Behind a chiller's rear panel, this part turns the delivered fluid from a rising pipe toward the outlet port and gathers the connections that belong there. From the crossing of the two axes, the pipe (22 mm outside, 19 mm bore) ends 13 mm below; the panel's inner face lies 46.9 mm to the rear and carries the part through a 6 mm insulating spacer; there a port adapter enters with a G 3/4 thread, a 34 mm collar and an O-ring of 3 mm cord on a 23.4 mm neck, to be squeezed by a fifth. Four G 1/4 fittings seat 25 mm from the crossing: relief valve in front, nitrogen valve on top, temperature and pressure sensors at the sides. The fluorinated fluid flows at 25 L/min and −20 to 40 °C, a relief valve limits it to 1.3 MPa, nothing may rust, and 400 are needed a year.

Six connections meet in one small space. A solid block joins them without a row of tees and their joints. It is milled, drilled and tapped from 50 square bar in stainless steel 304, which resists rust and lets the pipe be welded in.

- **Size:** the 50 section puts the fittings' seats 25 from the centre. The length of 65.9 reaches back to the spacer.
- **Gallery:** one 22 hole from the rear meets the pipe's bore and all four G 1/4 ports. The fluid moves in it at 417 / 380 = 1.1 m/s.
- **Outlet:** the G 3/4 thread starts behind a counterbore 28.2 across and 4 deep. This leaves the O-ring 2.4 of its 3, while the adapter's collar shuts it in.
- **Pipe socket:** 12 deep, with a shoulder that sets the pipe's end.
- **Mounting:** two M5 threads on a diagonal hold the block to the panel, and resist turning when the port is tightened. They keep 8.9 of metal to the counterbore.

The part in build123d (millimetres):

```python
"""Outlet block. Turns a riser toward the rear panel, and carries the sensors."""

from math import radians, tan
from build123d import *

X, Y, Z = Vector(1, 0, 0), Vector(0, 1, 0), Vector(0, 0, 1)
CUT, UPRIGHT = Mode.SUBTRACT, (Align.CENTER, Align.CENTER, Align.MIN)
T_SKIN = 1.21
T_BOX = 1.9
COARSE = {3: 0.5, 4: 0.7, 5: 0.8, 6: 1, 8: 1.25, 12: 1.75, 20: 2.5}
SLIP = 0.1  # a tube's play in a socket that is brazed or welded
EDGE = 0.5
NPT_3_4, NPT_1_2, NPT_1_4 = (26.5, 1.814), (21.15, 1.814), (13.55, 1.411)  # ASME B1.20.1, inside, at the gauge plane
G_3_4 = (26.44, 1.814)
RC_3_8 = (16.66, 1.337)
G_1_4 = (13.16, 1.337)
PIPE_DRILL = {NPT_3_4: 24, NPT_1_2: 18.653, NPT_1_4: 11.6, G_3_4: 24.209, RC_3_8: 15}  # stock drills; the odd ones are 47/64 and 61/64 inch
METRIC = {m: (m, pitch) for m, pitch in COARSE.items()}
RUN_OUT = 3  # pitches of core hole under a blind thread
LENGTH = 1080
REAR = -LENGTH / 2
WALL_OUT = REAR + T_SKIN
WALL_IN = WALL_OUT + T_BOX
SOCKET = 12
FLUID = (22, 1.5)
STACK_X = -490
BLOCK = 50
SPACER = 6
BLOCK_BACK = WALL_IN + SPACER - STACK_X
BLOCK_SCREWS = [(-18, -18), (18, 18)]
BLOCK_TAPS, GALLERY_D, GALLERY_L = {"Outlet block": (X, Z, Y, -Y), "Return block": (X, Z)}, 22, 12 - BLOCK_BACK  # the ways in which G 1/4 ports look
RING_SEAT = 28.2
RING_SEAT_L = 4
TAP_DEPTH = {NPT_3_4: 16, NPT_1_2: 15, NPT_1_4: 12, G_3_4: 19, RC_3_8: 13, G_1_4: 12.5, METRIC[5]: 10, METRIC[6]: 12}


def at(point, way=Z, across=None):
    """A place whose z runs along way and whose x runs along across."""
    way = Vector(way)
    return Plane(Vector(point), across or (Y if abs(way.X) > 0.5 and not way.Y else X if not way.X else Z), way).location


def block(xs, ys, zs, mode=Mode.ADD):
    """A box between three pairs of coordinates."""
    with Locations((sum(xs) / 2, sum(ys) / 2, sum(zs) / 2)):
        Box(*(abs(b - a) for a, b in (xs, ys, zs)), mode=mode)


def rods(d, starts, way, length, mode=Mode.ADD):
    """Cylinders that run from each start along way."""
    with Locations(*(at(start, way) for start in starts)):
        Cylinder(d / 2, length, align=UPRIGHT, mode=mode)


def holes(d, starts, way, depth):
    rods(d, starts, way, depth, CUT)


def turned(*profile, rounds=(), mode=Mode.ADD):
    """Revolves (diameter, z) corners about z; a third number chamfers its corner; rounds: (corner's index, radius)."""
    corners = [(d / 2, z) for d, z, *_ in profile]
    with BuildSketch(Plane.XZ) as section:
        Polygon(*corners, align=None)
        for corner, (_, _, *size) in zip(corners, profile):
            if size:
                chamfer(section.vertices().sort_by_distance(corner)[0], *size)
        for index, radius in rounds:
            fillet(section.vertices().sort_by_distance(corners[index])[0], radius)
    revolve(section.sketch, Axis.Z, mode=mode)


def core_of(thread):
    """The tap drill: for a straight thread, the stock drill that lies nearest one pitch under it."""
    core = thread[0] - thread[1] + 0.01
    return PIPE_DRILL.get(thread) or (round(core, 1) if core < 13 else round(2 * core) / 2)


def point_of(d):
    """The length of a 140 degree drill's point."""
    return d / 2 * tan(radians(20))


def drilled(d, starts, way, depth):
    """Blind holes that end in the drill's point."""
    holes(d, starts, way, depth)
    with Locations(*(at(Vector(start) + way * depth, way) for start in starts)):
        Cone(d / 2, 0, point_of(d), align=UPRIGHT, mode=CUT)


def tapped(thread, starts, way):
    """Countersunk threads over their core holes."""
    d, pitch = thread
    drilled(core_of(thread), starts, way, TAP_DEPTH[thread] + RUN_OUT * pitch)
    holes(d, starts, way, TAP_DEPTH[thread])
    with Locations(*(at(start, way) for start in starts)):
        Cone(d / 2 + EDGE, d / 2, EDGE, align=UPRIGHT, mode=CUT)


def stepped(start, *steps, mode=Mode.ADD):
    """A stepped shaft or bore along z from start; each step is (diameter, where it ends)."""
    profile, z = [(0, start)], start
    for d, end in steps:
        profile += [(d, z), (d, end)]
        z = end
    turned(*profile, (0, z), mode=mode)


def bore_of(tube):
    return tube[0] - 2 * tube[1]


taps = BLOCK_TAPS["Outlet block"]

half = BLOCK / 2
with BuildPart() as body:
    block((BLOCK_BACK, half), (-half, half), (-half, half))
    drilled(GALLERY_D, [(BLOCK_BACK, 0, 0)], X, GALLERY_L)
    tapped(G_3_4, [(BLOCK_BACK, 0, 0)], X)
    holes(RING_SEAT, [(BLOCK_BACK, 0, 0)], X, RING_SEAT_L)
    with Locations(at((BLOCK_BACK, 0, 0), X)):
        Cone(RING_SEAT / 2 + EDGE, RING_SEAT / 2, EDGE, align=UPRIGHT, mode=CUT)
    stepped(-half, (FLUID[0] + SLIP, SOCKET - half), (bore_of(FLUID), 0), mode=CUT)
    for way in taps:
        tapped(G_1_4, [way * half], -way)
    tapped(METRIC[5], [(BLOCK_BACK, *p) for p in BLOCK_SCREWS], X)

result = body.part
```
